Half of a drone's landing gear: one piece that gives two legs and the ground contact between them. Each aircraft has one at the front and one at the back, 200 a year.

Take the origin on the ground under the aircraft's middle, x toward this end, z up.

- It hangs in two clamps under the frame, bored to suit it. They are 32 mm wide, centred on y = ±122; their common axis runs along y at x = 198, z = 546.
- A brace is bolted to each leg at x = 271, y = ±279, z = 265, with a 4 mm bolt square to leg and brace. The braces run level from there to the aircraft's middle, x = y = 0, and keep front and back from spreading.
- Ground contact at x = 336, at least 500 mm long, without sharp ends that dig in.
- Overall width at most 800 mm.
- Landing load: 413 N upward on each leg.
- Wet soil, stubble and crop chemicals.

One bent tube makes both legs and the skid, with no joint near the ground. It is 28.575 mm round with a 1.5 mm wall, about 1.9 m long and 0.66 kg.

The worst bending is at the clamp's outer face. With the ground pushing at the outermost bend, 340 mm from the middle, the moment is 413 N × 202 mm = 83 N·m. The section has 821 mm³, so the stress is 102 MPa, well below the yield of 6061-T6. The braces take the spread toward the ends.

All four bends have a 63 mm radius, so one tool makes them. With that radius the upper bends begin just outside the clamps, which thus grip straight tube. The lower ones leave 554 mm of straight contact, and the loop is 709 mm wide.

The tube is bent in the softer T4 temper and then aged to T6, because hard tube may crack. The 4.1 mm brace holes are drilled last, when the shape has settled. Paint protects it, except on the last 36 mm at each end, which are masked: the clamps are bored 28.6 mm, and a coat of only 0.05 mm would bring the tube to 28.675 mm.

The model, in CadQuery:

```python
"""Landing loop."""

import cadquery as cq

LEG_D, LEG_WALL, LEG_END = 28.575, 1.5, 102
LEG_BEND = 63  # the tightest bend that this tube takes
LEG_TOP, LEG_FOOT = (198, 184, 546), (336, 364, LEG_D / 2)  # corners of the centre line
BRACE_Z = 265
LEG_WAY = (cq.Vector(LEG_TOP) - cq.Vector(LEG_FOOT)).normalized()
KNEE = cq.Vector(LEG_FOOT) + LEG_WAY * ((BRACE_Z - LEG_FOOT[2]) / LEG_WAY.z)
KNEE_BOLT_HOLE = 4.1


def loop_corners():
    (xt, _, zt), half = LEG_TOP, [LEG_TOP, LEG_FOOT]
    return [(xt, LEG_END, zt), *half, *((x, -y, z) for x, y, z in half[::-1]), (xt, -LEG_END, zt)]


def knee_plane():
    """At the leg: x along the brace toward the middle, the normal square to brace and leg."""
    along = cq.Vector(-KNEE.x, -KNEE.y, 0).normalized()
    return cq.Plane(origin=KNEE, xDir=along, normal=LEG_WAY.cross(along))


centre_line = cq.Wire.makePolygon([cq.Vector(*p) for p in loop_corners()]).fillet(LEG_BEND)

loop = (
    cq.Workplane(cq.Plane(origin=loop_corners()[0], xDir=(1, 0, 0), normal=(0, 1, 0)))
    .circle(LEG_D / 2)
    .circle(LEG_D / 2 - LEG_WALL)
    .sweep(centre_line)
)

knee_bolt = cq.Workplane(knee_plane()).circle(KNEE_BOLT_HOLE / 2).extrude(LEG_D, both=True)

result = loop.cut(knee_bolt).cut(knee_bolt.mirror("XZ"))
```
